On a pallet conveyor, the slack lower run of each roller chain has to be pressed down to tension it. The chain is 22 mm wide over its straight steel plates and runs at 186 mm/s in glass dust, where oil would hold the grit. The part sits on a level bar of 25.4 mm diameter, square to the chain. Heights count from the frame's underside: the bar's centre can be set from 101 down to 46 mm, and the untensioned chain's upper edge lies at 58. At full depth the chain bends through about 15 degrees and pushes up with some 130 N. Each machine has nine chains, which makes 180 parts a year.

The load is light and the chain slow, so a fixed shoe can do the work of a sprocket with a bearing. Acetal slides on steel without oil. I turn and bore it from a slice of rod; 180 a year would not repay a mould.

It is a plain disc, 86 mm across. With the bar at its highest, 101 - 43 = 58 mm, so the shoe just meets the untensioned chain and all of the bar's travel goes into tensioning. The width of 24 mm carries both rows of plates.

The bore is 25.6 mm, an easy slide along the bar to the chain's line. An M8 set screw then holds the shoe there. Its thread runs out sideways through the rim, level with the bar, away from the 15 degrees at the bottom where the chain rubs.

A round shoe has more to give when it wears: loosen the screw, turn the disc a little, and the chain runs on fresh rim.

The model, in build123d:

```python
"""Take up shoe. The origin is the middle of the disc; Z runs along the bar, and X lies level, along the chain."""

from build123d import *

X, Y, Z = Vector(1, 0, 0), Vector(0, 1, 0), Vector(0, 0, 1)
SHOE_D = 86
SHOE_W = 24
SHOE_BORE = 25.6
SHOE_SCREW = (8, 25)
START = (Align.CENTER, Align.CENTER, Align.MIN)


def at(x=0, y=0, z=0, way=Z, across=None):
    """A place whose z axis points along way and whose x axis along across."""
    if across is None:
        across = Y if abs(way.X) > 0.5 else X
    return Location(Plane((x, y, z), x_dir=across, z_dir=way))


def boss(d, points, way, length, mode=Mode.ADD):
    """Cylinders that start at the points and run along way."""
    with Locations(*(at(*p, way) for p in points)):
        Cylinder(d / 2, length, align=START, mode=mode)


def drilled(d, points, way, depth):
    if points:
        boss(d, points, way, depth, Mode.SUBTRACT)


with BuildPart() as shoe:
    Cylinder(SHOE_D / 2, SHOE_W)
    Hole(SHOE_BORE / 2)
    chamfer(shoe.edges().filter_by(GeomType.CIRCLE).group_by(Axis.Z)[-1], 1)
    drilled(SHOE_SCREW[0], [(0, 0, 0)], -X, SHOE_D)

result = shoe.part
```
